- In a mobile fume extractor, a panel filter and a dust drawer stand side by side on a shelf behind a door. This part sits on the door's inner face and keeps both from sliding out while the unit is pushed over sills.
- Datum: shelf top z = 0; y = 0 in the middle of the gap between the two.
- Panel filter: y = -492 to -2, z = 0 to 48, with a loose 10 mm mesh on top that must be held too.
- Drawer: y = 2 to 98, z = 1.5 to 55.5.
- Their faces lie 46.5 mm from the door's inner face when it is shut.
- Door seals take up the space below z = 5.3 and above z = 57.5.
- Load: about 60 N on each, from jolts.
- The door must shut without pushing on them.
- 500 a year, in dust and stray sparks.

One part can hold both items if it touches each near its middle. I make it a channel 300 mm long with two legs. Placed from y = -246 to 54, it has one leg at the middle of the panel filter and the other near the middle of the drawer.

The legs are 44.5 mm deep, which leaves 2 mm to the filter and the drawer. The door therefore closes freely, and nothing can creep out further than that.

The height is 44 mm, set from z = 10 to 54. It clears the seals above and below and overlaps the loose mesh by 6 mm.

It is laser-cut and folded from 1.5 mm DC01 with two bends. The flat web lies on the door and is spot-welded there, so no screw pierces the door, and the two are powder-coated together. Loaded edgewise, the legs are ample for 60 N.

CAD program (OpenSCAD, mm):

```openscad
/*
Filter stop, drawn lying on its web.

x runs along the brief's y, y along the brief's z (up), and z from the door toward the filter.
The origin is the middle of the web, on the door's inner face: the brief's y = -96, z = 32.
*/

$fn = 96;

T = 1.5;
HALF = 260;
DOOR_OUT = 20;
FILTER = [490, 592];
FILTER_X = 13;
DOOR_STOP = [300, 44];

length = DOOR_STOP[0];
height = DOOR_STOP[1];
leg = HALF + DOOR_OUT - T + FILTER_X - FILTER[0] / 2 - 2;

eps = 0.01;

// Rectangle standing on the x axis, with its two bottom corners rounded.
module round_bottom(width, depth, r) {
    hull() {
        for (side = [-1, 1])
            translate([side * (width / 2 - r), r])
                circle(r = r);
        translate([-width / 2, r])
            square([width, depth - r]);
    }
}

module inside() {
    translate([0, T])
        round_bottom(length - 2 * T, leg - T + eps, T);
}

rotate([90, 0, 0])
    linear_extrude(height = height, center = true)
        difference() {
            round_bottom(length, leg, 2 * T);
            inside();
        }
```
